Inside a servo motor's optical encoder, this part carries the glass code disc and joins it to the motor shaft. One a motor, 2,000 a year.

Depths run rearward from the face where the shaft's stub begins. The stub is 9.98 mm in diameter and 13 long, with an M4 thread in its end. Two 6802 bearings (15 × 24 × 5) lie at 7.3 to 12.3 and 14.3 to 19.3; both inner rings turn with this part. The disc is 39 × 13 × 1 mm, its front face at 22.8, and is centred optically within 0.01 mm. A ring magnet for counting turns, 16 × 10 × 3, starts at 24.0. The circuit board lies from 26.3 to 27.9 and has an 18 mm hole. The cover's inside is at 43.

The fitter has to set the angle from behind the board and hold it while clamping. About 105 °C, up to 2,000 rpm.

Disc and shaft have to share one axis, so the 15.005 mm bearing seats and the 10 mm socket for the stub are turned in one chucking. Stainless 303 cuts cleanly, does not rust and hardly disturbs the counting magnet's field.

The socket is 14 mm deep, 1 mm more than the stub, so the stub never bottoms. A 4.5 mm hole runs on for one long M4 screw that clamps the spindle to the shaft.

A 17.5 mm step stops the rear inner ring and stays inside that ring's own diameter. In front, a 14.3 mm groove takes a circlip, with 0.5 mm left for a shim that keeps its lugs off the standing outer ring.

A 24 mm flange carries the disc. The pilot is 12.8 mm, so the disc has 0.2 mm of play to be centred before the glue cures. Behind it a 9.96 mm neck takes the magnet and ends at 34.3, where two flats 8 mm apart take a spanner behind the board.

The model, in FreeCAD:

```python
"""Encoder spindle. Sits on the shaft's stub. A spanner turns it to phase U and holds it while one screw clamps it; what offset is left is stored on the board.

z runs rearward; z = 0 lies 6.3 behind the face where the shaft's stub begins.
"""

import FreeCAD as App
import Part
from FreeCAD import Vector

BRACKET_T = 35
FRAME_L = 343
FRAME_END = BRACKET_T + FRAME_L
SMALL_BEARING = (15, 24, 5)  # 6802, in the encoder
SMALL_CLIP = (1, 14.3, 1.1, 3.6, 2.2, 1.7, 3.3)
SMALL_SHIM = (17.5, 15, 0.5)  # holds the circlip's lugs off the standing outer ring
STUB_D = 10
STUB_L = 13
REAR_HUB_H = 33
COVER_SEAT_H = 6
COVER_AT = FRAME_END + REAR_HUB_H
LEAF_T = 0.3
ENCODER_AT = COVER_AT + COVER_SEAT_H + LEAF_T
BODY_H = 20
SMALL_BEARINGS_AT = (1, 8)
BODY_SEAT = SMALL_BEARINGS_AT[1] + SMALL_BEARING[2]
CODE_DISC = (39, 13, 1)
SENSOR_H = 0.9
SENSOR_GAP = 1.6
DISC_AT = BODY_H - SENSOR_H - SENSOR_GAP - CODE_DISC[2]
DISC_PLAY = 0.2  # on its pilot: the tracks are centred within 0.01 under a microscope before the glue is cured
SPINDLE_STEP_D, SPINDLE_FLANGE_D, SPINDLE_FLANGE_AT, SPINDLE_END = 17.5, 24, 14.5, 28
COUNTER_MAGNET, COUNTER_AT = (16, 10, 3), DISC_AT + CODE_DISC[2] + 0.2
FLATS_AF, FLATS_H = 8, 4  # for a spanner, behind the board
CLEAR = {2.5: 2.9, 3: 3.4, 4: 4.5, 6: 6.6, 10: 11}


def half_section(points):
    """The half section through (diameter, z) points, to be revolved about z."""
    corners = [Vector(d / 2, 0, z) for d, z in points]
    return Part.Face(Part.makePolygon(corners + corners[:1]))


def circlip_groove(d, clip, face, way):
    """A groove that begins at a face, here the shim's, and runs forward from it when way is -1."""
    a, b = sorted((face, face + way * clip[2]))
    return [(d, a), (clip[1], a), (clip[1], b), (d, b)]


SPINDLE_FROM, SPINDLE_SEAT = COVER_AT - ENCODER_AT, SMALL_BEARING[0] + 0.005
SPINDLE_PILOT, SPINDLE_NECK = CODE_DISC[1] - DISC_PLAY, COUNTER_MAGNET[1] - 0.04
SPINDLE_FRONT = [(SPINDLE_SEAT - 0.6, SPINDLE_FROM), (SPINDLE_SEAT, SPINDLE_FROM + 0.3), (SPINDLE_SEAT, BODY_SEAT), (SPINDLE_STEP_D, BODY_SEAT),
                 (SPINDLE_STEP_D, SPINDLE_FLANGE_AT), (SPINDLE_FLANGE_D, SPINDLE_FLANGE_AT)]
SPINDLE_REAR = [(SPINDLE_NECK - 0.6, SPINDLE_END), (SPINDLE_NECK, SPINDLE_END - 0.3), (SPINDLE_NECK, COUNTER_AT), (SPINDLE_PILOT - 0.6, COUNTER_AT),
                (SPINDLE_PILOT, COUNTER_AT - 0.3), (SPINDLE_PILOT, DISC_AT), (SPINDLE_FLANGE_D, DISC_AT)]
SPINDLE_BORE = [(STUB_D + 0.6, SPINDLE_FROM), (STUB_D, SPINDLE_FROM + 0.3), (STUB_D, SPINDLE_FROM + STUB_L + 1), (CLEAR[4], SPINDLE_FROM + STUB_L + 1)]
SHIM_AT = SMALL_BEARINGS_AT[0] - SMALL_SHIM[2]
SPINDLE_GROOVE = circlip_groove(SPINDLE_SEAT + 1, SMALL_CLIP, SHIM_AT, -1)

spindle = half_section(SPINDLE_FRONT + SPINDLE_REAR[::-1] + [(CLEAR[4], SPINDLE_END)] + SPINDLE_BORE[::-1]).revolve(Vector(0, 0, 0), Vector(0, 0, 1), 360)
spindle = spindle.cut(half_section(SPINDLE_GROOVE).revolve(Vector(0, 0, 0), Vector(0, 0, 1), 360))
for y in (FLATS_AF / 2, -FLATS_AF / 2 - SPINDLE_NECK):
    spindle = spindle.cut(Part.makeBox(SPINDLE_NECK, SPINDLE_NECK, FLATS_H, Vector(-SPINDLE_NECK / 2, y, SPINDLE_END - FLATS_H)))

result = spindle
Part.show(result)
```
